In a pipette's shaft a Ø3.22 piston slides through a small seal with a Ø9 flange, and this part passes the return spring's 5 to 8 N on to that flange. Taking the flange's upper face as datum, the part stands in a Ø11.2 chamber, under a spring of 7.8 mm outside and 6.6 mm inside diameter whose end sits 1.5 mm up. The piston's head comes down inside the spring to 18 mm above the datum in normal use; pushed further by hand, it must drive the seal home through this part. The piston is threaded through it blind at assembly and after each cleaning. 50,000 a year.

Two jobs set the shape: a flat foot for the spring and a stem tall enough to be struck by the head. The part is moulded in PP, since it carries only a few newtons in use.

The foot is Ø10.9 × 1.5 mm, 0.15 mm a side inside the chamber, and covers the seal's flange. The stem rises to 17.5 mm. That leaves 0.5 mm under the head in normal use, so the head doesn't press on the seal, while a slightly longer push seats it. The stem is Ø6.3 at its root and keeps the spring central with 0.15 mm a side.

The bore is narrowest near the top, Ø3.42, and opens downward with the mould's draft. That puts 0.1 mm a side round the piston just under a funnelled mouth, where guiding it matters. The wall stays near 1.25 mm. A flat on the rim keeps the gate's mark inside the chamber's bore.

CAD program (FreeCAD, mm):

```python
"""Seal retainer."""

import FreeCAD as App
import Part
from FreeCAD import Vector

DRAFT = 0.01  # slope of long moulded walls
GATE_FLAT = 0.5  # on a round rim, so that the gate's vestige clears the bore round it
PLAY = 0.15  # a side, between mouldings
PISTON_D = 3.22
CHAMBER_D = 11.2
RETAINER_D, RETAINER_T = CHAMBER_D - 2 * PLAY, 1.5
RETAINER_L = 17.5  # the head meets it just past the blow-out, so that a push on the head seats the seal
GUIDE_D = 6.3
LEAD_IN = 0.6  # a side, in the retainer's mouth

bore, rim, top = PISTON_D / 2 + 0.1, RETAINER_D / 2, RETAINER_L
points = [(bore + DRAFT * top, 0), (rim, 0), (rim, RETAINER_T), (GUIDE_D / 2, RETAINER_T), (GUIDE_D / 2 - 0.2, top),
          (bore + LEAD_IN, top), (bore, top - 2 * LEAD_IN)]
profile = Part.Face(Part.makePolygon([Vector(x, 0, z) for x, z in points + points[:1]]))
retainer = profile.revolve(Vector(0, 0, 0), Vector(0, 0, 1), 360)
retainer = retainer.cut(Part.makeBox(rim, 4 * rim, top + 2, Vector(rim - GATE_FLAT, -2 * rim, -1)))

result = retainer
Part.show(result)
```
